At the foot of a drone's leg, a 22 mm strut meets a 16 mm skid tube at right angles, and a joint is needed there. Take the skid's axis below the strut as datum, z up the strut. The strut's square end is at z = 11, and a 4.5 mm hole crosses it at z = 31, parallel to the skid. The skid passes through and has 4.5 mm holes 22 mm to each side of the strut, square to both tubes. The ground is 12 mm below the skid's axis, and the strut leans 15 degrees from plumb. The skid is a 460 mm aluminium tube with a 1 mm wall, and lies on rubber boots, 24 mm across, pushed over the last 51 mm of each end. A hard landing sends 750 N up the leg. Both tubes are spares that crews replace with hand tools. Wet grass and mud are normal. Annual quantity: 240.

Most of the landing load is plain compression. The strut's end, 22 x 19 mm, stands on a solid floor between the two bores and, where the drain doesn't cross it, presses on it with about 8.6 MPa, which PA12 carries with ease. Sintering gives the two crossing bores in one light piece that doesn't corrode.

Along the skid the tee is a 60 mm sleeve, 22 mm across, so unloaded it is 1 mm off the ground. A hard landing closes that gap: at about 100 N the skid has bowed 1 mm between its boots, and the sleeve then bears on the ground itself. Even all 750 N, spread over its 60 mm, bends its 2.85 mm wall to only about 28 MPa, and PA12 yields at about 45. Its bore is 16.3 mm. Small bosses give the two M4 skid bolts flat seats.

Up the strut it is a 30 mm barrel with flats 28 mm apart, reaching to z = 42. That holds 31 mm of the strut in a 22.3 mm bore. Printed bores are loose, so the top 20 mm is slit, and the strut's cross bolt squeezes it shut. A cone blends barrel and sleeve. Either tube comes out after its bolts are undone; for the skid, one boot must be pulled off too.

Without a drain, water that enters by the slit would stand up to 11 mm deep round the strut's end. So a 3 mm hole runs right through at z = 11, square to both tubes, and drains to the low side of the lean. Its lower half is a groove in the floor, which lets water out from under the strut's end and leaves 1.35 mm above the skid's bore.

The part in OpenSCAD (millimetres):

```openscad
// Skid tee.

$fn = 96;

PRINT_PLAY = 0.3;
M4_CLEAR = 4.5;
LEAD_IN = 0.5;
SLIT = 1.5;
STRUT_D = 22;
STRUT_Z = 11;
STRUT_BOLT = 20;
SOCKET_D = 30;
SOCKET_FLATS = 28;
SOCKET_SLIT = 20;
DRAIN_D = 3;
TEE_H = 42;
TEE_D = 22;
TEE_L = 60;
SKID_BOLT = 22;
SKID_D = 16;
EPS = 0.01;

// Rotations that point a cylinder along an axis
X = [0, 90, 0];
Y = [-90, 0, 0];
DOWN = [180, 0, 0];

module boss(at, along, d, length) {
    translate(at) rotate(along) cylinder(d = d, h = length);
}

// Starts EPS outside the face that it opens
module bore(at, along, d, length, lead_in = 0) {
    translate(at) rotate(along) {
        translate([0, 0, -EPS]) cylinder(d = d, h = length + EPS);
        if (lead_in > 0)
            translate([0, 0, -EPS])
                cylinder(r1 = d / 2 + lead_in + EPS, r2 = d / 2, h = lead_in + EPS);
    }
}

module socket_section() {
    intersection() {
        circle(d = SOCKET_D);
        square([SOCKET_D + 2, SOCKET_FLATS], center = true);
    }
}

difference() {
    union() {
        boss([0, -TEE_L / 2, 0], Y, TEE_D, TEE_L);
        translate([0, 0, STRUT_Z - 2])
            linear_extrude(TEE_H - STRUT_Z + 2) socket_section();
        translate([0, 0, -2])
            cylinder(r1 = TEE_D / 2 - 1, r2 = SOCKET_FLATS / 2 - 0.2, h = STRUT_Z);
        for (side = [-1, 1])
            boss([-TEE_D / 2 - 0.5, side * SKID_BOLT, 0], X, 10, TEE_D + 1);
    }
    for (side = [-1, 1])
        bore([-TEE_D, side * SKID_BOLT, 0], X, M4_CLEAR, 2 * TEE_D);
    bore([0, -TEE_L / 2, 0], Y, SKID_D + PRINT_PLAY, TEE_L + EPS, LEAD_IN);
    bore([0, 0, TEE_H], DOWN, STRUT_D + PRINT_PLAY, TEE_H - STRUT_Z, LEAD_IN);
    translate([-SOCKET_D, -SLIT / 2, TEE_H - SOCKET_SLIT])
        cube([2 * SOCKET_D, SLIT, SOCKET_SLIT + EPS]);
    bore([0, -SOCKET_D / 2, STRUT_Z + STRUT_BOLT], Y, M4_CLEAR, SOCKET_D);
    bore([-SOCKET_D, 0, STRUT_Z], X, DRAIN_D, 2 * SOCKET_D);  // half sunk in the floor, to drain under the strut's end
}
```
